- Need: a soft cover between the wearer's knee and the inner side of an exoskeleton's knee joint.
- Datum: knee pivot; y up the thigh, heights measured towards the wearer from the joint's flat back plate.
- Back plate: a 70 mm disc round the pivot, with an open axle in its middle and screw heads 1.4 mm high near its rim. A neck 32 mm wide runs upward from it.
- Thigh bar's foot: 36 mm wide and 4 mm thick, lying on the neck from y = 74 upward. It carries four screw heads 1.7 mm high, between y = 80 and 102. The bar bends away at y = 115.
- The cover must come off for repair, with no fasteners of its own against the leg.
- Rubbing, sweat. Two hundred a year.

Screw heads and the open axle are what the wearer would feel, so one piece covers them all. It is 5 mm foam, which takes the 1.7 mm heads into its thickness, and it is stuck on. A technician peels it off to reach the screws and fits a new one.

The outline follows the joint: a 70 mm disc with a tongue 38 mm wide, 1 mm over the bar's foot on each side. The tongue ends at y = 110, beyond the last screws but before the bar's bend, and its corners are rounded at 8 mm.

The foot stands 4 mm proud of the plate. The foam climbs this step over a 16 mm ramp that begins at y = 58, so there is no hard edge at the knee. The pad is cut flat from sheet and takes the step as it is laid.

The model, in build123d:

```python
"""Knee pad. Stuck on the back plate and the thigh bar's foot; it covers the axle and the screws' heads.

The origin is on the knee pivot, with Y up the thigh. Z points away from the wearer, and the back plate's face lies at z = -20.
"""

import math
from build123d import *

THIGH = 360
PIN_Y = 91
DRUM_D = 70
BODY_T = 18.5
PLATE_T = 1.5
BACK_Z = -BODY_T - PLATE_T
MOUNT_HOLES = [(x, PIN_Y + y) for x in (-11, 11) for y in (-11, 11)]
BAR_T = 4
BAR_END = MOUNT_HOLES[0][1] - 6 - THIGH
WEB_T = 1
KNEE_PAD_T, KNEE_PAD_W, KNEE_PAD_TOP, KNEE_PAD_R, KNEE_PAD_RAMP = 5, 38, 110, 8, 16


def polar(r, angle):
    """A point at radius r round the origin, its angle counted from +Y towards -X."""
    return Vector(0, r).rotate(Axis.Z, angle)


def course(rounds):
    """The straight runs of a band that passes round circles (x, y, r): r is positive where it turns left, 0 at its ends. Each is (start, end, heading)."""
    runs = []
    for (x0, y0, r0), (x1, y1, r1) in zip(rounds, rounds[1:]):
        heading = math.degrees(math.atan2(y1 - y0, x1 - x0) - math.asin((r1 - r0) / math.hypot(x1 - x0, y1 - y0)))
        runs.append((Vector(x0, y0) - polar(r0, heading), Vector(x1, y1) - polar(r1, heading), heading))
    return runs


def turns(rounds):
    """The angle through which the band turns at each circle."""
    runs = course(rounds)
    return [math.copysign((b[2] - a[2]) * math.copysign(1, r) % 360, r) for a, b, (_, _, r) in zip(runs, runs[1:], rounds[1:])]


def band(rounds, width, thick=WEB_T):
    """A strip of webbing, padding or sheet along its course in XY, its width along Z."""
    runs = course(rounds)
    with BuildPart() as strip:
        with BuildSketch():
            with BuildLine():
                for off in (thick / 2, -thick / 2):
                    for start, end, heading in runs:
                        Line(start + polar(off, heading), end + polar(off, heading))
                    for (_, _, heading), turn, (x, y, r) in zip(runs, turns(rounds), rounds[1:]):
                        ThreePointArc(*[Vector(x, y) + polar(off - r, heading + turn * f) for f in (0, 0.5, 1)])
                for tip, heading in ((runs[0][0], runs[0][2]), (runs[-1][1], runs[-1][2])):
                    Line(tip + polar(thick / 2, heading), tip - polar(thick / 2, heading))
            make_face()
        extrude(amount=width / 2, both=True)
    return strip.part


KNEE_PAD_Z, BAR_END_Y = BACK_Z - KNEE_PAD_T / 2, BAR_END + THIGH
KNEE_PAD = [(-DRUM_D / 2, KNEE_PAD_Z, 0), (BAR_END_Y - KNEE_PAD_RAMP, KNEE_PAD_Z - KNEE_PAD_R, -KNEE_PAD_R), (BAR_END_Y, KNEE_PAD_Z - BAR_T + KNEE_PAD_R, KNEE_PAD_R), (KNEE_PAD_TOP, KNEE_PAD_Z - BAR_T, 0)]


def knee_pad_outline(longer=0.0):
    with BuildSketch() as outline:
        Circle(DRUM_D / 2)
        Rectangle(KNEE_PAD_W, KNEE_PAD_TOP + longer, align=(Align.CENTER, Align.MIN))
        fillet(outline.vertices().filter_by(lambda v: v.Y > 1), KNEE_PAD_R)
    return outline.sketch


with BuildPart() as pad:
    add(Plane.YZ * band(KNEE_PAD, DRUM_D + 2, KNEE_PAD_T))
    extrude(knee_pad_outline(), amount=-2 * BODY_T, mode=Mode.INTERSECT)

result = pad.part
```
